Under each motor of a spraying drone a nozzle bar swings by hand, held by friction. This post carries it. Datum: centre of the post's top face, depths downward, mm.
- Above: motor housing floor, four M3 screws on a 14 mm circle, reaching 6 deep.
- A screw head beside the post reaches 15 down, inside the bar's sweep.
- On the post, in order: 1 mm plastic washer, bar (8 thick, 8 bore), 1 mm washer, two disc springs (8.2 bore). The springs press with 370 N when each is held at 0.75 high.
- Below them: a washer 1.5 thick, bore 5.2 with a flat 1.9 from its axis, which must not turn, then an M5 lock nut 6.2 high.
- The bar's top has a half-ring groove, radius 7.5, 3 deep, for a 3 x 12 pin that limits the swing to 180°. Seen from above, the pin stands midway between two of the M3 screws, which sets where the swing ends.
- Wet with spray. 800 needed yearly.

The friction must not depend on how hard someone tightens the nut. So the post has a spigot of exactly the stack's length: 8 + 2 x 1 + 2 x 0.75 = 11.5 mm. The keyed washer clamps tight on the spigot's end, and the springs always sit at their set height.

Nearly everything is round, so I turn it from 6061-T6 bar. The body is 22 mm across and 33 mm long, which puts the bar's top 34 mm down, 19 mm below the screw head beside it. The spigot is 7.95 mm in diameter for the 8 mm bore.

The M5 stud is 10 mm long, enough for washer and nut. A flat milled 1.8 mm from its axis keys the washer, so the swinging bar cannot loosen the nut.

The stop pin presses into a hole 8.5 mm deep and stands out 3.5 mm: through the washer and 2.5 mm into the groove. Four M3 threads, 8 mm deep, take the screws from above.

The part in build123d (millimetres):

```python
"""Nozzle post."""

from math import cos, radians, sin
from build123d import *

SWIVEL_D = 22
SWIVEL_L = 33
SWIVEL_PCD = 14
SPIGOT_D = 7.95
STUD_L = 10
STUD_FLAT = 1.8
STOP_R = 7.5
STOP_D = 3
STOP_L = 12
STOP_OUT = 3.5
SWIVEL_WASHER = (8.2, 1)
SWIVEL_SPRING = (16, 8.2, 0.6, 0.75)
BAR_T = 8
SPIGOT_L = BAR_T + 2 * SWIVEL_WASHER[1] + 2 * SWIVEL_SPRING[3]
PITCH = {3: 0.5, 4: 0.7, 5: 0.8, 6: 1, 8: 1.25, 10: 1, 12: 1.5, 16: 1.5}
DOWN = (Align.CENTER, Align.CENTER, Align.MAX)


def facing(origin, normal, x_dir=None):
    return Plane(origin=origin, z_dir=normal, x_dir=x_dir)


def sink(d, depth):
    """A hole into the face at each current location."""
    Cylinder(d / 2, depth, align=DOWN, mode=Mode.SUBTRACT)


def drill_depth(d, depth):
    return depth + 3 * PITCH[d]


def tap(d, depth):
    """A blind thread, and the core hole beyond it."""
    sink(d, depth)
    sink(d - PITCH[d], drill_depth(d, depth))


def turned(*points):
    """Half the section of a round piece, from (radius, height) corners."""
    with BuildSketch(Plane.XZ) as half:
        Polygon(*points, align=None)
    return half.sketch


def polar(radius, angle):
    return radius * cos(radians(angle)), radius * sin(radians(angle))


def cross_of(diameter):
    """Four places on a circle, at 45 degrees to the axes."""
    return [polar(diameter / 2, 45 + 90 * k) for k in range(4)]


foot = -SWIVEL_L - SPIGOT_L
with BuildPart() as post:
    revolve(turned((0, 0), (SWIVEL_D / 2, 0), (SWIVEL_D / 2, 0.5 - SWIVEL_L), (SWIVEL_D / 2 - 0.5, -SWIVEL_L), (SPIGOT_D / 2, -SWIVEL_L), (SPIGOT_D / 2, foot + 0.4), (SPIGOT_D / 2 - 0.4, foot),
                   (2.5, foot), (2.5, foot - STUD_L + 0.6), (1.9, foot - STUD_L), (0, foot - STUD_L)))
    with Locations(*cross_of(SWIVEL_PCD)):
        tap(3, 8)
    with Locations(facing((STOP_R, 0, -SWIVEL_L), (0, 0, -1))):
        sink(STOP_D, STOP_L - STOP_OUT)
    with Locations((STUD_FLAT, 0, foot)):
        Box(SPIGOT_D, SPIGOT_D, STUD_L, align=(Align.MIN, Align.CENTER, Align.MAX), mode=Mode.SUBTRACT)

result = post.part
```
